The upper knuckle of a safe door's hinge: two per door, 1600 a year. It is welded to the door's outer face and turns on a fixed pin.

Positions are from the pin's axis, door shut. The door's face is 16.5 mm behind it, and the door's edge 7 mm towards the door's middle. The body's front is 12 mm behind it; that front begins 4 mm towards the door and runs 24 mm the other way. The door must fold back at least 160 degrees.

A bronze bush, 15.04 mm outside, is pressed in from below. Its 21 mm flange carries the knuckle, and a retaining clip on the pin sits 30.5 mm above the flange. With coin on board the door weighs 55 kg, its centre about 230 mm from the pin, on hinges 428 mm apart. Indoors, painted with the door.

Knuckle and weld foot are one block, plasma-cut from 30 mm S355 plate, so no weld lies between the bush and the foot. The 30 mm height leaves 0.5 mm under the clip. Rolled plate of this size may come more than 1 mm too thick, and then the clip would not go on, so a thicker block is milled down to 30 mm.

Around the pin the outline is a 22 mm circle. That clears the body's front by 1 mm and leaves 3.5 mm of wall round the hole, which is reamed to 15 mm for the press fit. The door's weight pulls sideways with 540 x 230 / 428 = 290 N at each hinge, little for this section.

The foot meets the door over 45 x 30 mm and starts 6 mm in from the door's edge. Between foot and knuckle the rear side is cut back, so that it passes the edge of the body's opening. The outer side is flat, 11 mm in front of the axis. Folded back, it comes to lie along the body's front and stops the door there, at about 183 degrees.

The model, in FreeCAD:

```python
"""Hinge strap."""

import FreeCAD as App
import Part
from FreeCAD import Vector

STOP_Y = 18
DOOR_W = 446
DOOR_T = 12
STOP_GAP = 1.5                          # the shut door is so far off the stop on the hinge side, and meets it at the opening edge
HINGE_X = 230
HINGE_Y = -12
KNUCKLE_R = 11
KNUCKLE_H = 30
STRAP_HOLE = 15

# Upper knuckle, welded to the door's face
face, edge = STOP_Y - STOP_GAP - DOOR_T - HINGE_Y, DOOR_W / 2 - HINGE_X - 6
points = [(0, -KNUCKLE_R), (0, 4), (edge, 8), (edge, face), (-58, face), (-58, 8), (-36, -KNUCKLE_R)]
outline = Part.makePolygon([Vector(x, y, 0) for x, y in points + points[:1]])
plate = Part.Face(outline).extrude(Vector(0, 0, KNUCKLE_H))
strap = (
    Part.makeCylinder(KNUCKLE_R, KNUCKLE_H)
    .fuse(plate)
    .cut(Part.makeCylinder(STRAP_HOLE / 2, KNUCKLE_H))
    .removeSplitter()
)

result = strap
Part.show(result)
```
